- Bearing and seal carrier at each end of a rodless cylinder's piston, in a greased 40 mm aluminium bore.
- Datum: the piston's end face, x outward along the bore axis.
- The piston offers a journal 16 mm across to x = 9 and 15 mm across to x = 29.7, and a 3.3 mm hole 14 mm below the axis to fix the angle.
- A screwed boss with a 19 mm collar, from x = 33 to 35, keeps the part on.
- The boss's 12 mm neck, from x = 29.7 to 33, carries an O-ring 12 × 2 that must seal in the part's bore: the chamber's air, 8 bar with peaks of 13, stands in front, and the room inside the skirt is open to the outside.
- It carries a U-ring, 30 mm inside and 6.5 mm long.
- A band 15.6 mm wide, part of the bore's top, passes the piston's end 3.5 mm low and must be back in place by x = 20.
- 1,030 N downward, at 0.35 m/s; 2 m/s lightly loaded. At the end of the stroke, a soft disc 26 mm across stops it at x = 35 with 1,005 N.
- -10 to 60 °C; 10,000 a year.

One acetal moulding can be bearing, seal groove and band ramp, and it runs well on greased aluminium.

The skirt is 39.6 mm across and 26 mm long. Less grooves and edge, the load gives 1,030/(39.6 × 22.4) = 1.2 MPa. At 60 °C the skirt grows about 0.17 mm and the bore 0.04 mm, so some 0.27 mm of the 0.4 mm play is left. Two grooves 0.4 mm deep store grease. The skirt has no draft, so slides in the mould form it.

The seal sits in a groove 30 mm across and 7 mm long, behind a 35 mm flange. The bore steps with the journal, 0.1 mm larger, so both ends are carried. Past the journal it is 15.24 mm across at the O-ring, whose 2 mm cord has (15.24 - 12)/2 = 1.62 mm of room: a squeeze of 19%. The shoulder for the collar lies at x = 32.85: 0.15 mm of end play, so the boss never clamps the plastic. A 3 mm peg fixes the angle.

The skirt is 2.4 mm thick, backed by ribs of up to 2.2 mm. The top is open over 16.4 mm for the band, and the top rib is curved to lift it home.

The part in build123d (millimetres):

```python
"""Piston cap. Bearing, seal groove and band ramp in one moulding; x = 0 lies on the piston's end. The top rib lifts the band back into its seat."""

import math
from build123d import *

BORE = 40
STROKE = 600
LENGTH = 900
CAP_L = 31
BORE_R = BORE / 2
SPIGOT_L = 20
DISC_PROUD = 2
BAND_DIP, BAND_CORNERS, BAND_R = 6.5, (52, 74), 50  # the sealing band's dip under the web that joins the piston to the slide outside; its corners count from the piston's middle
GUIDE_PLAY = 0.1
PISTON_END = (LENGTH - STROKE) / 2 - CAP_L - SPIGOT_L - DISC_PROUD
PISTON_CAP_L, PISTON_CAP_D, PISTON_CAP_WALL, PISTON_CAP_RIB = 35, 39.6, 2.4, 2.2  # its skirt is the bearing, with room to swell at 60 C
GREASE_X, GREASE_W, GREASE_DEPTH = (8, 17), 1.6, 0.4  # grooves in the skirt that keep a store of grease
SEAL_SEAT_D, SEAL_SEAT_L, FLANGE_D, FLANGE_T, HUB_D, FRONT_T = 30, 7, 35, 2, 20.7, 4
SEAL_X = PISTON_CAP_L - FLANGE_T - SEAL_SEAT_L
COLLAR_D, COLLAR_T, COLLAR_PLAY = 19, 2, 0.15  # keeps the piston cap on without squeezing it, at 60 C too
KEY_D = 3
KEY_L = 4
KEY_R = 14
JOURNAL_D = (16, 15)
JOURNAL_LAND = 9
JOURNAL_PLAY = 0.1
JOURNAL_FILLET = 1
PLASTIC_DRAFT, HUB_DRAFT = 0.6, 0.8
BODY_END = PISTON_END - PISTON_CAP_L
BAND_TUNNEL_W = 16.4
LOW = (Align.CENTER, Align.CENTER, Align.MIN)


def slope(degrees):
    return math.tan(math.radians(degrees))


def area(y, z, radius=0):
    """A rectangle from y[0] to y[1] and z[0] to z[1]."""
    with BuildSketch() as sketch:
        with Locations((sum(y) / 2, sum(z) / 2)):
            RectangleRounded(y[1] - y[0], z[1] - z[0], radius) if radius else Rectangle(y[1] - y[0], z[1] - z[0])
    return sketch.sketch


def facing(origin, way):
    """A work plane on a face whose outward normal is way."""
    return Plane(origin=origin, z_dir=way)


def band_way(z, step, corners, radius, ends):
    """The line in x and z along which a band runs: at z in the barrel, at z + step where it passes the web."""
    inner, outer = corners
    with BuildLine() as way:
        FilletPolyline((ends[0], z), (-outer, z), (-inner, z + step), (inner, z + step), (outer, z), (ends[1], z), radius=radius)
    return way.wire()


def band_room(z, step, corners, radius, below):
    """All that lies above or below a band's way, seen from the side."""
    reach = PISTON_END + 10
    with BuildSketch() as room:
        with BuildLine():
            add(band_way(z, step, corners, radius, (-reach, reach)))
            far = z - 40 if below else z + 40
            Polyline((-reach, z), (-reach, far), (reach, far), (reach, z))
        make_face()
    return room.sketch


wall, r, seat, hub = PISTON_CAP_WALL, PISTON_CAP_D / 2, SEAL_SEAT_D / 2, HUB_D / 2
flange, front, collar = PISTON_CAP_L - FLANGE_T, PISTON_CAP_L - FRONT_T, PISTON_CAP_L - COLLAR_T - COLLAR_PLAY
(root, tip), mouth = [(d + JOURNAL_PLAY) / 2 for d in JOURNAL_D], JOURNAL_FILLET
lean = slope(HUB_DRAFT)
bore = [(0, root + mouth), (mouth, root + (JOURNAL_LAND - mouth) * lean), (JOURNAL_LAND, root), (SEAL_X - JOURNAL_LAND, tip + JOURNAL_LAND * lean), (SEAL_X, tip),
        (collar - 0.8, tip + (collar - 0.8 - SEAL_X) * lean), (collar, tip + 0.5)]
grease = [(x + dx * GREASE_W / 2, r - dr * GREASE_DEPTH) for x in reversed(GREASE_X) for dx, dr in ((1, 0), (0.5, 1), (-0.5, 1), (-1, 0))]
with BuildPart() as room:
    with BuildSketch():
        Polygon((0, hub - 0.35), (front, hub), (front, seat - wall - 0.1), (SEAL_X - wall, seat - wall),
                (SEAL_X - wall, r - wall - 0.3), (0, r - wall), align=None)
    revolve(axis=Axis.X)
    with BuildSketch(Plane.YZ):
        add(area((-BAND_TUNNEL_W / 2, BAND_TUNNEL_W / 2), (seat - wall, r + 1)))
    extrude(amount=SEAL_X - wall, taper=PLASTIC_DRAFT)
with BuildPart() as ribs:
    with BuildSketch(Plane.YZ.offset(PISTON_CAP_L)):
        Rectangle(PISTON_CAP_RIB, 2 * BORE)
        Rectangle(2 * BORE, PISTON_CAP_RIB)
        with Locations((0, -KEY_R)):
            Circle(KEY_D / 2 + 0.45)
    extrude(amount=PISTON_CAP_L, dir=(-1, 0, 0), taper=PLASTIC_DRAFT)
over_band = Pos(-BODY_END, 0, 0) * (Plane.XZ * band_room(BORE_R - 2 * GUIDE_PLAY, -BAND_DIP, BAND_CORNERS, BAND_R, below=False))
with BuildPart() as cap:
    with BuildSketch():
        Polygon(*bore, (collar, COLLAR_D / 2 + 0.2), (PISTON_CAP_L, COLLAR_D / 2 + 0.3), (PISTON_CAP_L, FLANGE_D / 2 - 0.8), (flange + 0.6, FLANGE_D / 2),
                (flange + 0.1, FLANGE_D / 2), (flange, seat), (SEAL_X + 0.2, seat), (SEAL_X, r), *grease, (0.4, r), (0, r - 0.4), align=None)
    revolve(axis=Axis.X)
    add(room.part - ribs.part, mode=Mode.SUBTRACT)
    extrude(over_band, amount=PISTON_CAP_RIB, both=True, mode=Mode.SUBTRACT)
    with Locations(facing((0, 0, -KEY_R), (-1, 0, 0))):
        Cone(KEY_D / 2, KEY_D / 2 - 0.1, KEY_L, align=LOW)

result = cap.part
```
